One end of a controller board has to be held on a flat, card-covered surface without any hole in the surface; one pad a year. Places are given as column and row on the board's 2.54 mm hole grid, counted from the first hole, and the surface lies under columns 0 to 10 and rows 0 to 8. Joints or small parts hang about 1.2 mm below the board at (2, 0), (6, 4), columns 4 to 8 of row 1, which belong to a motor plug, and columns 2 to 5 of row 7; wiring and small parts fill columns 7 to 9 of rows 3 to 7. Pulling the plug lifts this end with 20 N, pulling a chip further along the board with 21 N. Indoor use.

With no holes allowed below, the pad has to stick on both faces. Permanent acrylic foam tape does that and gives way to small unevenness. At 3 mm it leaves 1.8 mm under the hanging joints.

The pad covers columns 2 to 9 and rows 0 to 7, a square of 20.3 mm that surrounds the plug, so that the pull acts within the glued area and doesn't peel an edge. Every joint and the field of parts get a cut-out in whole grid squares. Of 64 squares 38 remain, 245 mm², and 21 N over them is 0.09 MPa against the 0.5 MPa that I allow.

It is cut flat from the tape on its liners. Corners have a 0.5 mm radius.

The part in CadQuery (millimetres):

```python
"""Left board pad."""

import cadquery as cq

pad_t, pad_r = 3, 0.5
left_pad = (2, 0, 9, 7), ((2, 0, 2, 0), (4, 1, 8, 1), (7, 3, 9, 7), (6, 4, 6, 4), (2, 7, 5, 7))
grid = 2.54


def on_grid(column, row):
    return column * grid, row * grid


def field(first_column, first_row, last_column, last_row):
    """A rectangle of the grid's squares."""
    middle = on_grid((first_column + last_column) / 2, (first_row + last_row) / 2)
    return (
        cq.Workplane("XY")
        .center(*middle)
        .rect(*on_grid(last_column - first_column + 1, last_row - first_row + 1))
        .extrude(pad_t)
    )


def board_pad(whole, windows):
    """The origin lies under the board's first hole."""
    pad = field(*whole)
    for window in windows:
        pad = pad.cut(field(*window))
    return pad.edges("|Z").fillet(pad_r)


result = board_pad(*left_pad)
```
